- Job: a vacuum valve's air cylinder and top cover. Datum: its underside, z = 0.
- Body flange below: Ø82.5, four 10-32 screws on Ø70, Ø9.5 washers; 20.8 mm under the heads.
- Cylinder floor: a Ø59.9 plate with an O-ring (root Ø56.8, cord 2); its top at z = 6.3 must be clamped and centred.
- Piston: Ø51.5, its ring (root Ø47.75, cord 2.5) at z = 18.7 to 21.9 when shut. Its rim at 25.3 must stop after 10 mm. Below z = 15.3 it narrows to Ø38.
- Stem: up to Ø10 at the ceiling; its tip at z = 49.5 must show when shut. Air above the piston escapes.
- Pilot valve: 1/8 NPT, from the side, midway between two screws; slow the stroke.
- Switch bracket: two 8-32 screws, 12.7 mm off the axis, 90° apart.
- 8 bar; 150 °C bake; light. 2,500 a year.

Turned and bored from 6061-T6 bar, then drilled, tapped and black anodised. Wrought metal has no pores to leak air, and it weighs a third of steel.

The lower ring is 20 mm high, which suits the screws and gives the air port, at z = 13, metal above and below. The port ends in a 2 mm orifice, which slows the stroke and opens beside the piston's narrow part. The tap hole's floor is only 1.15 mm from the bore, so it must be cut flat with an end mill: an ordinary drill's point, 2.6 mm long, would break through and leave a hole of about 5 mm in place of the orifice.

A Ø60 bore centres the floor plate and its step clamps it. Above, the Ø52 bore squeezes the piston's ring by 15%. Up to just past the orifice the bore is relieved to Ø53.2, so the ring isn't cut by the orifice's edge at assembly. Tapers lead both rings in.

The cap is only Ø57.2, to leave room for the washers. Its 2.6 mm wall sees 0.8 × 26 / 2.6 = 8 MPa. The ceiling at z = 35.3 stops the piston and is 6.2 mm thick, enough to tap for the bracket. A Ø11 hole clears the stem and lets the air out.

CAD program (FreeCAD, mm):

```python
"""Housing. Air cylinder; its ceiling stops the piston, and the gap round the stem is its breather."""

import FreeCAD as App
import Part
from FreeCAD import Vector

MOUNT_D = 4.17
NPT_D = 10.15
EDGE, BREAK = 0.5, 0.3  # chamfers
LEAD, LEAD_L = 0.6, 1.6  # 20 degree lead-in for O-rings
SHOULDER = 5
SHOULDER_Z = 16
SHELL_L = 77
FLANGE_D, FLANGE_T, WELD_NECK = 82.5, 12, 5
FLANGE_L = WELD_NECK + FLANGE_T
JOINT_GAP = 0.2
BOLT_CIRCLE, BOLTS, BOLT_START = 70, 4, 45
RING_H, RING_EDGE, CAP_D, CAP_H, CAP_ROOT = 20, 1, 57.2, 21.5, 0.8
HOUSING_H = RING_H + CAP_H
BOLT_HOLE, BREATHER_D, MOUNT_R, MOUNT_ANGLE, AIR_H = 5.3, 11, 12.7, 45, 13
CYLINDER_D, THROAT_D, THROAT_L, STROKE, ORIFICE_D = 52, 55, 2.2, 10, 2
NPT_DRILL, NPT_DRILL_DEPTH, NPT_DEPTH = 8.75, 13.5, 12  # the 11/32 in tap drill; a taper tap is at gauge size 12 from its tip
BASE_D = 60
BASE_T = 6.5
PISTON_H = 17
FLOOR_GAP = 2
SHELL_Z = SHOULDER_Z + SHOULDER
FLANGE_Z = SHELL_Z + SHELL_L
BASE_Z = FLANGE_Z + FLANGE_L
HOUSING_Z = BASE_Z + JOINT_GAP
PISTON_Z = BASE_Z + BASE_T + FLOOR_GAP
CEILING = PISTON_Z + PISTON_H + STROKE - HOUSING_Z

ORIGIN, UP = Vector(0, 0, 0), Vector(0, 0, 1)


def half_section(*corners):
    """Face to revolve about Z, from (diameter, height) corners."""
    points = [Vector(d / 2, 0, z) for d, z in corners]
    return Part.Face(Part.makePolygon(points + points[:1]))


def rims(piece, *corners):
    """The round edges at these (diameter, height) corners."""
    return [e for e in piece.Edges if isinstance(e.Curve, Part.Circle) for d, z in corners
            if abs(e.Curve.Radius - d / 2) + (e.Curve.Center - Vector(0, 0, z)).Length < 0.001]


def countersunk(d, edge, depth, top, down):
    """Cutter for a hole with a 45 degree countersink, which flares on past the top."""
    sink = Part.makeCone(d / 2 + 2 * edge, d / 2, 2 * edge, top - down * edge, down)
    return Part.makeCylinder(d / 2, depth, top, down).fuse(sink)


step = BASE_T - JOINT_GAP
relief, mouth = CYLINDER_D + 2 * LEAD, AIR_H + ORIFICE_D  # relieved past the orifice, whose edge would nick the piston's ring
housing = half_section((BASE_D + 2 * LEAD, 0), (FLANGE_D, 0), (FLANGE_D, RING_H), (CAP_D, RING_H),
                       (CAP_D, HOUSING_H), (BREATHER_D, HOUSING_H), (BREATHER_D, CEILING), (CYLINDER_D, CEILING),
                       (CYLINDER_D, mouth + LEAD_L), (relief, mouth), (relief, step + THROAT_L), (THROAT_D, step),
                       (BASE_D, step), (BASE_D, LEAD_L)).revolve(ORIGIN, UP, 360)
housing = housing.makeChamfer(RING_EDGE, rims(housing, (FLANGE_D, RING_H)))
housing = housing.makeChamfer(EDGE, rims(housing, (CAP_D, HOUSING_H)))
housing = housing.makeChamfer(BREAK, rims(housing, (FLANGE_D, 0)))
housing = housing.makeFillet(CAP_ROOT, rims(housing, (CAP_D, RING_H)))

bolt = Part.makeCylinder(BOLT_HOLE / 2, HOUSING_H, Vector(BOLT_CIRCLE / 2, 0, 0))
bolts = [bolt.rotated(ORIGIN, UP, BOLT_START + i * 360 / BOLTS) for i in range(BOLTS)]

mount = countersunk(MOUNT_D, BREAK, CAP_H, Vector(MOUNT_R, 0, HOUSING_H), Vector(0, 0, -1))
mounts = [mount.rotated(ORIGIN, UP, angle) for angle in (-MOUNT_ANGLE, MOUNT_ANGLE)]

inlet, inward = Vector(FLANGE_D / 2, 0, AIR_H), Vector(-1, 0, 0)
port = countersunk(NPT_D, EDGE, NPT_DEPTH, inlet, inward)
port = port.fuse(Part.makeCylinder(NPT_DRILL / 2, NPT_DRILL_DEPTH, inlet, inward))
port = port.fuse(Part.makeCylinder(ORIFICE_D / 2, FLANGE_D / 2, inlet, inward))  # slows the stroke

result = housing.cut(bolts + mounts + [port]).removeSplitter()
Part.show(result)
```
